The robot's collar has a niche at its front for a bright round button. It is an ornament: it doesn't switch anything, but children will pick at it.

Take the niche's floor as datum. The niche is 8.5 mm wide and, as the collar's front is bowed, 3.8 mm deep at its sides, and open above and below; the collar is 7.8 mm high there. In the middle of the floor is a blind cross hole for a 4.8 mm cross axle with arms 1.84 mm thick. It is 8 mm deep and grips over its last 4 mm.

The button must push in by hand, stay in when the robot is shaken, and come out when the kit is rebuilt. It shouldn't stand proud of the collar. Indoor use, 50,000 a year.

The socket already grips, so button and stem can be one piece with no spring of its own: ABS, injection moulded. It lies along the parting, and a slide forms the face, which keeps the parting line off the part that is seen.

The face is a disc 7.8 mm across, as high as the collar, with a 0.3 mm bevel. That leaves about 0.35 mm at each side of the niche. At 3.2 mm thick it ends about 0.6 mm inside the collar's front, where a sleeve or finger can't easily catch it.

Behind it stands a cross axle 4.8 mm over its tips and 7.4 mm long, with a lead-in at the end. It reaches well into the gripping part of the socket. The remaining 0.6 mm is left for the stub of the gate, which lies on the axle's end; a full-length stem could hold the button off its seat.

The part in OpenSCAD (millimetres):

```openscad
// Button.

$fn = 96;

U = 8;  // hole pitch
PLAY = 0.1;  // each face stands this far inside its module
BEAM_H = 7.8;
GATE_SINK = 0.5;  // a gate on a face that seats lies this far down, so that its stub stays clear
AXLE_D = 4.8;  // cross axle of the pin-and-beam system
AXLE_ARM = 1.84;
BUTTON_T = 3.2;

// A solid of revolution about x from (radius, height) corners.
module turned(profile) {
    rotate([90, 0, 90])
        rotate_extrude()
            polygon(profile);
}

// Section of a cross axle.
module cross() {
    intersection() {
        circle(d = AXLE_D);
        union() {
            for (turn = [0, 90])
                rotate(turn)
                    square([U, AXLE_ARM], center = true);
        }
    }
}

// A length of cross axle along x, with a lead-in at each end.
module shaft(start, end) {
    r = AXLE_D / 2;
    intersection() {
        translate([start, 0, 0])
            rotate([90, 0, 90])
                linear_extrude(end - start)
                    cross();
        turned([
            [0, start], [r - 0.5, start], [r + 0.5, start + 1],
            [r + 0.5, end - 1], [r - 0.5, end], [0, end]
        ]);
    }
}

module button() {
    union() {
        turned([
            [0, -BUTTON_T], [BEAM_H / 2 - 0.3, -BUTTON_T],
            [BEAM_H / 2, 0.3 - BUTTON_T], [BEAM_H / 2, 0], [0, 0]
        ]);
        shaft(-1, U - GATE_SINK - PLAY);
    }
}

button();
```
